A 100 W servo drives a toothed belt inside a robot arm, and your part carries it and lets us tension the belt. Origin on the motor axis at the level of the supports, mm and degrees.

- Motor: stands on top, shaft down. 40 mm square flange, 30 mm pilot 2.5 high, two M4 screws from above on a 46 circle at 45° and 225°. Its two sockets stand 7.5 out from the square, toward 270°.
- Supports: three 10.5 mm bosses with M4 threads at (−10.5, 27), (15, 27) and (−5, −31.5).
- Belt: runs 12.7 below the supports, toward 320°. It pulls 111 N at peak torque; set it up with up to 220 N on the shaft.
- Travel: 2.5 either way along the belt.
- Tension screw: M4 x 16, its head against a fixed lug 45.5 out at 140°, 12.5 above the supports, pointing at the motor.

The clamp screws must be reachable from above with the motor on. Dry, indoors. 600 a year.

Everything here lies in one plane except the tension screw, so a flat plate with one bent tab does it. I laser-cut it from 4.76 mm DC01, bend the tab and zinc plate it. The thickness gives an M4 thread nearly seven turns, so the motor screws straight into the plate with no nuts underneath.

A 30.2 mm hole takes the motor's pilot. Three slots, 4.5 mm wide and turned to 140°, give ±2.5 mm along the belt. They lie outside the motor's square and its sockets, open to a straight key from above. The motor also fits half a turn round, but its sockets then cover the clamp screw at (−10.5, 27), so they must point toward 270°.

The tab stands at 140° with its outer face 35 mm from the axis, and is tapped at 12.5 mm height. The screw draws the plate outward, against the belt. At 220 N the bending stress at the 12 mm wide root is 220 × 10.1 / (12 × 4.76² / 6) = 49 MPa, far below yield. The outline is cut back 3 mm on both sides of the root, clear of the bend.

The part in CadQuery (millimetres):

```python
"""Roll motor plate."""

import math
import cadquery as cq

CLEAR = {3: 3.4, 4: 4.5, 5: 5.5}


def polar(r, angle, about=(0, 0)):
    return (about[0] + r * math.cos(math.radians(angle)), about[1] + r * math.sin(math.radians(angle)))


def circle_of(n, d, start=0, about=(0, 0)):
    return [polar(d / 2, start + k * 360 / n, about) for k in range(n)]


THICK = 4.76
SERVO_PILOT_D, SERVO_SCREWS = 30, circle_of(2, 46, 45)
ROLL_ANGLE = 140
ROLL_SLOTS, ROLL_TRAVEL = [(-10.5, 27), (15, 27), (-5, -31.5)], 2.5
TAB_W, TAB_H, TAB_R, JACK_H, ROLL_TAB = 12, 25, 3, 12.5, 35
THREAD_D = 4  # Threads stand at their major diameter.


def rounded_polygon(corners):
    """A sketch from corners (x, y, radius), listed anticlockwise."""
    points = [c[:2] for c in corners]
    sketch = cq.Sketch().polygon(points + points[:1])
    for x, y, r in corners:
        if r:
            sketch = sketch.reset().vertices(cq.selectors.NearestToPointSelector((x, y, 0))).fillet(r)
    return sketch.reset()


def bend_tab(x, width, t, radius, height):
    """A tab that is bent up, with its outer face at x."""
    root, top = x - t - radius, t + radius
    s = math.sqrt(0.5)
    return (
        cq.Workplane("XZ")
        .moveTo(root, 0)
        .threePointArc((root + top * s, top - top * s), (x, top))
        .lineTo(x, height)
        .lineTo(x - t, height)
        .lineTo(x - t, top)
        .threePointArc((root + radius * s, top - radius * s), (root, t))
        .close()
        .extrude(width / 2, both=True)
    )


def flipped(points, angle):
    """Where points of a motor lie once it stands shaft down, turned by angle."""
    return [polar(math.hypot(x, y), angle - math.degrees(math.atan2(y, x))) for x, y in points]


SOCKETS_TOWARD = -90


def roll_plate_flat():
    root, tab = ROLL_TAB - THICK - TAB_R, TAB_W / 2
    neck = [(root + 6, -tab - 2.5, 2), (root - 3, -tab - 2.5, 0), (root - 3, -tab, 0), (root, -tab, 0), (root, tab, 0), (root - 3, tab, 0)]
    return rounded_polygon([(22.5, -20, 3), (22.5, 33.3, 3), (-15.4, 33.3, 2), *[(*polar(v, ROLL_ANGLE + 90, polar(u, ROLL_ANGLE)), r) for u, v, r in neck],
                            (-21, -22, 3), (-11, -38.2, 3), (3, -38.2, 3)])


plate = (
    cq.Workplane("XY")
    .placeSketch(roll_plate_flat())
    .extrude(THICK)
)
plate = plate.cut(cq.Workplane("XY").circle((SERVO_PILOT_D + 0.2) / 2).extrude(THICK))
plate = plate.cut(
    cq.Workplane("XY")
    .pushPoints(ROLL_SLOTS)
    .slot2D(2 * ROLL_TRAVEL + CLEAR[4], CLEAR[4], ROLL_ANGLE)
    .extrude(THICK)
)
plate = plate.cut(
    cq.Workplane("XY")
    .pushPoints(flipped(SERVO_SCREWS, SOCKETS_TOWARD))
    .circle(THREAD_D / 2)
    .extrude(THICK)
)

jack_hole = cq.Workplane("YZ", origin=(ROLL_TAB - THICK, 0, JACK_H)).circle(THREAD_D / 2).extrude(THICK)
tab = (
    bend_tab(ROLL_TAB, TAB_W, THICK, TAB_R, TAB_H)
    .cut(jack_hole)
    .rotate((0, 0, 0), (0, 0, 1), ROLL_ANGLE)
)

result = plate.union(tab)
```
